- Pressed by the thumb, this button holds a throttle trigger slightly open for starting. The next squeeze must release it.
- Datum: the grip's mid-plane; heights along the button's axis, outward.
- Trigger arm: fills heights -3 to 3. At part throttle its edge comes to rest against the pressed button, with at least 3 N sideways.
- Bore in the grip shell: 4.3 mm from height 7.2 to 9.5, 6.2 mm up to 13, then 7.5 mm to the outer face at 17.
- Return spring: 5.6 mm outside, 0.4 mm wire, seated at height 9.5, 6.5 mm long at rest; 2.6 N when pressed 3 mm.
- Retained by a DIN 6799 3.2 clip against the shell's inner face at 7.2.
- Dust and gloves; 40,000 a year.

At rest the stem must miss the trigger, and pressed it must block it. The 4 mm stem therefore ends at height 3.4, 0.4 mm clear of the arm. Pressed 3 mm, it overlaps the arm by 2.6 mm.

The 7 mm head rests on the spring at height 16 and ends at 19.5, so it stands 2.5 mm out of the grip. The step in the bore at 13 stops it after 3 mm.

The trigger's side force tilts the button until its head meets the wall of the 7.5 mm bore, before the stem can jam in the short one, and friction must beat the spring. With 3 N at the arm's edge, 4.2 mm below the short bore, the head bears 3 x 4.2 / 8.3 = 1.5 N and the short bore's edge 4.5 N. With the arm's own 3 N that makes 9 N, which at a friction coefficient of 0.2 holds only 1.8 N. Against the 2.6 N of the spring in 0.4 mm wire that is 0.8 N short, and the button can spring out by itself. The spring must therefore change before the button is made: its designer is asked for 0.35 mm wire, otherwise the same, which pushes with 1.5 N; the button needs no change for it. That leaves 0.3 N to spare, and the button holds down to a friction coefficient of 1.5 / 9 = 0.17. A squeeze takes the force away and the button springs out. This hold needs a test with worn and dusty parts.

A groove of 3.2 mm diameter and 0.65 mm width takes the clip. The button is moulded in PA6-GF30 with the mould split along its axis, so the groove needs no slide.

CAD program (OpenSCAD, mm):

```openscad
// Latch button. Pressed in, it holds part throttle for starting: the trigger's arm pinches it until the next squeeze.

$fn = 96;

grip_half = 17;
latch_boss = 7.2;
latch_floor = 9.5;
latch_spring = 6.5;

latch_head = latch_floor + latch_spring;

eps = 0.01;

module head(d, h, r) {
    rotate_extrude()
        hull() {
            square([d / 2, h - r]);
            square([d / 2 - r, h]);
            translate([d / 2 - r, h - r])
                circle(r);
        }
}

module button() {
    translate([0, 0, 3.4])
        cylinder(d = 4, h = latch_head - 3.4 + eps);
    translate([0, 0, latch_head])
        head(d = 7, h = grip_half + 2.5 - latch_head, r = 1);
}

// for a DIN 6799 clip
module groove() {
    translate([0, 0, latch_boss - 0.65])
        difference() {
            cylinder(d = 5, h = 0.65);
            translate([0, 0, -eps])
                cylinder(d = 3.2, h = 0.65 + 2 * eps);
        }
}

difference() {
    button();
    groove();
}
```
